The speed selector of a record player turns through 59 degrees on this fixed pivot, which stands on a 1.52 mm steel plate with a 3.6 mm hole. A plastic cam with a 6 mm bore must run with its underside 1.5 mm above the plate; it is 7.5 mm tall at the bore, and a steel lever 1.52 mm thick with a 6.1 mm hole lies on top. Both are held down by a standard E-clip, 0.7 mm thick, for a 5 mm groove, and must come off for service. A finger on the lever gives up to about 30 N of side load at the lever's height; 10,000 a year, greased, indoors.

The heights decide this stud. A 10 mm shoulder, 1.5 mm tall, carries the cam at its level and gives the stud a broad seat on the plate. Above it a 5.8 mm journal runs for 9.22 mm: 7.5 for the cam, 1.52 for the lever and 0.2 of end play, so the clip never clamps the selector.

The journal is 0.2 mm smaller than the cam's bore, which leaves room for grease and plating. With 30 N acting 8.3 mm above the shoulder it bends at about 13 MPa.

The clip's groove is 4 mm across and 0.75 mm wide, with 1.5 mm of stud beyond it as a backing. The stud is 0.2 mm too thin for the 5 mm clip asked for, which is made for shafts of 6 to 8 mm: a 5 mm groove would leave a step of 0.4 mm a side, where the clip should have at least 0.5. A 6 mm stud would have no play in the cam's 6 mm bore. The groove is therefore cut for the 4 mm clip, which is also 0.7 mm thick and suits shafts of 5 to 7 mm, and has a step of 0.9 mm a side to bear on. Whoever specifies the selector's clip is asked to change it from the 5 mm size to the 4 mm one. A 3.5 mm tail is riveted under the plate. Soft C10C steel suits both the cold heading and the riveting, and zinc keeps off rust.

The part in OpenSCAD (millimetres):

```openscad
// Cam stud.

$fn = 96;

THICK = 1.52;
PLY = 6;
TAIL = 3.5;
TAIL_HEAD = 5.2;
TAIL_RISE = 1;
CLIP_GROOVE = 4;  // for the 4 mm E-clip, which suits shafts of 5 to 7 mm
DECK_Z = 84;
DECK_UNDER = DECK_Z - PLY;
LEVER_Z = 87;
CAM_Z = 79.5;

// The [r, z] profile of a round piece that rises from z in [diameter, length] steps.
function stepped(z, steps) = concat([[0, z]], outline(z, steps));

function outline(z, steps, i = 0) =
    i == len(steps)
        ? [[0, z]]
        : let (r = steps[i][0] / 2, top = z + steps[i][1])
          concat([[r, z], [r, top]], outline(top, steps, i + 1));

module turned(profile) {
    rotate_extrude() polygon(profile);
}

CAM_STUD = [
    [10, CAM_Z - DECK_UNDER],
    [5.8, LEVER_Z + THICK + 0.2 - CAM_Z],
    [CLIP_GROOVE, 0.75],
    [5.8, 1.5]
];

turned(stepped(-THICK - TAIL_RISE, concat([[TAIL_HEAD, TAIL_RISE], [TAIL, THICK]], CAM_STUD)));
```
